This part is the tread of a walking toy's left foot and closes the foot from below. Datum: the floor under the fore-and-aft ankle axis; x outward, y rearward, z up, in mm.
- Foot outline: x −13 to 29.3, y −31.5 to 24.5; corner radii 8 in front, 6 behind.
- The upper shell's rim, 1.2 thick, stands on it at z 3. The shell's ceiling is at z 3.9.
- Four shell hooks, 4 wide, hang at y −17 and 11.5 along both long sides. Shanks end 2.75 from the edge, barbs 3.35. Catching faces are at z 1.15.
- It supports a servo: x −6.1 to 16.7, y −9.7 to 13, underside z 7.2.
- It closes a slot 9 wide in the shell's front wall (y −16.4 to −15), under an 8.4 hub turning at z 13.3.
- It carries 2.2 N on either edge and stays on when tugged.
- 60,000 a year.

The sole has to carry a servo, plug a slot and hold four hooks, all in one cheap-to-release shape, so I mould it in ABS with a straight pull. The floor is 1.5 mm thick inside a 3 mm edge, and a lip rises inside the shell's rim to locate it.

Each hook catches under a ledge on a spring bar. The bar is rooted at both ends, 18 mm long and 1.2 mm thick. The barb pushes it aside by 3.35 − 2.9 = 0.45 mm, a strain of 12 × 1.2 × 0.45/18² = 2%. A 12 mm bar would see 4.5%, too much for ABS. Windows through the floor let the mould form the ledges from below without slides.

Two ribs at x −3 and 13, tied by a crosspiece, rise to z 7.2 under the servo. A tongue 1.3 mm thick fills the front slot, and its top is hollowed to 9 mm diameter to clear the hub.

The model, in FreeCAD:

```python
"""Left sole."""

import math

import FreeCAD as App
import Part
from FreeCAD import Vector

DRAFT = 0.5  # the servo's ribs and the tongue
SKIN_DRAFT = 1
RIB = 1.2
PLAY = 0.1  # a side, between mouldings
FREE = 0.15  # between a hook and the rim, bar and ledge round it
ANKLE_Z = 13.3  # ankle axis over the floor
SERVO_W = 12.2
FOOT_XS, FOOT_YS, TOE_R, HEEL_R = (-13, 29.3), (-31.5, 24.5), 8, 6
SOLE_H = 3
SOLE_T = 1.5
FLANGE_TOP = 5.3
FOOT_WALL = 1.4
HOUSING_Y = 16.4
SHAFT_SLOT = 9
CRADLE_Z = ANKLE_Z - SERVO_W / 2
CRADLE_XS, CRADLE_YS = (-3, 13), (-9, 12)
SOLE_RIM = 2.3
CLIP_YS = (-17, 11.5)
CLIP_W = 4
CLIP_T = 1.4
CLIP_BARB = 0.6
CLIP_FACE = RIB + FREE + CLIP_T  # from the foot's edge
CLIP_TIP = CLIP_FACE + CLIP_BARB
BAR_FACE, BAR_T, BAR_L, BAR_ROOT, BAR_SLIT, LEDGE_Z = CLIP_TIP + FREE, 1.2, 18, 1.5, 1, 1.3


def about(middle, size):
    return middle - size / 2, middle + size / 2


def area(z, xs, ys, r=0, r_far=None):
    """The outline of a rectangle between two x and two y; r rounds its near corners and r_far the others."""
    (x0, x1), (y0, y1) = sorted(xs), ys
    if not r:
        return Part.makePolygon([Vector(x, y, z) for x, y in ((x0, y0), (x1, y0), (x1, y1), (x0, y1), (x0, y0))])
    far = r if r_far is None else r_far
    k = 1 - math.sqrt(0.5)  # from a corner to the middle of its arc

    def line(a, b):
        return Part.LineSegment(Vector(*a, z), Vector(*b, z)).toShape()

    def arc(a, b, c):
        return Part.Arc(Vector(*a, z), Vector(*b, z), Vector(*c, z)).toShape()

    return Part.Wire([
        line((x0 + r, y0), (x1 - r, y0)),
        arc((x1 - r, y0), (x1 - k * r, y0 + k * r), (x1, y0 + r)),
        line((x1, y0 + r), (x1, y1 - far)),
        arc((x1, y1 - far), (x1 - k * far, y1 - k * far), (x1 - far, y1)),
        line((x1 - far, y1), (x0 + far, y1)),
        arc((x0 + far, y1), (x0 + k * far, y1 - k * far), (x0, y1 - far)),
        line((x0, y1 - far), (x0, y0 + r)),
        arc((x0, y0 + r), (x0 + k * r, y0 + k * r), (x0 + r, y0)),
    ])


def prism(outline, height):
    return Part.Face(outline).extrude(Vector(0, 0, height))


def grown(span, by):
    return span[0] - by, span[1] + by


def drafted(xs, ys, top):
    """A block on the sole's floor that narrows towards its top."""
    inset = (top - SOLE_T) * math.tan(math.radians(DRAFT))
    return Part.makeLoft([area(SOLE_T, xs, ys), area(top, grown(xs, -inset), grown(ys, -inset))], True, True)


PLATE_Z = FLANGE_TOP - FOOT_WALL
CLIPS = [(edge, inward, y) for edge, inward in zip(FOOT_XS, (1, -1)) for y in CLIP_YS]


def foot_outline(z, inset=0):
    return area(z, grown(FOOT_XS, -inset), grown(FOOT_YS, -inset), TOE_R - inset, HEEL_R - inset)


def bar_area(z, clip, across, length, r=0):
    """Across from the foot's edge, and along it about the clip's middle."""
    edge, inward, y = clip
    return area(z, [edge + inward * u for u in across], about(y, length), r)


def clip_windows(height):
    """Through the sole: a slit on each side of a spring bar, and the room for its clip."""
    windows = []
    for clip in CLIPS:
        for across in ((SOLE_RIM, BAR_FACE), (BAR_FACE + BAR_T, BAR_FACE + BAR_T + BAR_SLIT)):
            windows.append(prism(bar_area(0, clip, across, BAR_L, 0.4), height))
        windows.append(prism(bar_area(0, clip, (RIB, BAR_FACE), CLIP_W + 4 * FREE), height))
    return windows[0].multiFuse(windows[1:])


def make_left_sole():
    tongue_y, tongue_top = (PLAY - HOUSING_Y, FOOT_WALL - HOUSING_Y), ANKLE_Z - 2.5

    skin_inset = SOLE_H * math.tan(math.radians(SKIN_DRAFT))
    sole = Part.makeLoft([foot_outline(0, skin_inset), foot_outline(SOLE_H)], True, True)
    sole = sole.makeFillet(0.6, [e for e in sole.Edges if e.CenterOfMass.z < 1e-3])
    sole = sole.fuse(prism(foot_outline(SOLE_H, RIB + PLAY), PLATE_Z - SOLE_H - PLAY))  # lip inside the shell's rim
    sole = sole.cut(prism(foot_outline(SOLE_T, SOLE_RIM), SOLE_H)).removeSplitter()

    ribs = []
    for x in CRADLE_XS:  # the servo lies on these ribs
        ribs.append(drafted(about(x, RIB), CRADLE_YS, CRADLE_Z))
        ribs.append(prism(area(SOLE_T, about(x, RIB - 0.2), grown(FOOT_YS, -SOLE_RIM + 0.5)), PLATE_Z - SOLE_T - PLAY))
    ribs.append(drafted(CRADLE_XS, about(sum(CRADLE_YS) / 2, RIB), CRADLE_Z))
    for rib in ribs:
        sole = sole.fuse(rib)

    tongue = drafted(about(0, SHAFT_SLOT), tongue_y, tongue_top)  # closes the shaft's slot
    shaft = Part.makeCylinder(SHAFT_SLOT / 2, 2 * FOOT_WALL, Vector(0, -HOUSING_Y, ANKLE_Z), Vector(0, 1, 0))
    sole = sole.fuse(tongue.cut(shaft)).removeSplitter()

    # the bars and their roots stand as high as the lip
    within = prism(foot_outline(0, RIB + PLAY), PLATE_Z)
    for clip in CLIPS:
        bar = prism(bar_area(SOLE_T, clip, (RIB, BAR_FACE + BAR_T), BAR_L + 2 * BAR_ROOT), PLATE_Z - PLAY - SOLE_T)
        sole = sole.fuse(bar.common(within))
    sole = sole.removeSplitter().cut(clip_windows(PLATE_Z))

    for edge, inward, y in CLIPS:
        ledge = [(BAR_FACE, LEDGE_Z), (BAR_FACE, SOLE_H - FREE), (CLIP_FACE + FREE, LEDGE_Z + 0.5), (CLIP_FACE + FREE, LEDGE_Z)]
        points = [Vector(edge + inward * u, y - CLIP_W / 2, z) for u, z in ledge]
        profile = Part.Face(Part.makePolygon(points + points[:1]))
        sole = sole.fuse(profile.extrude(Vector(0, CLIP_W, 0)))
    return sole.removeSplitter()


result = make_left_sole()
Part.show(result)
```
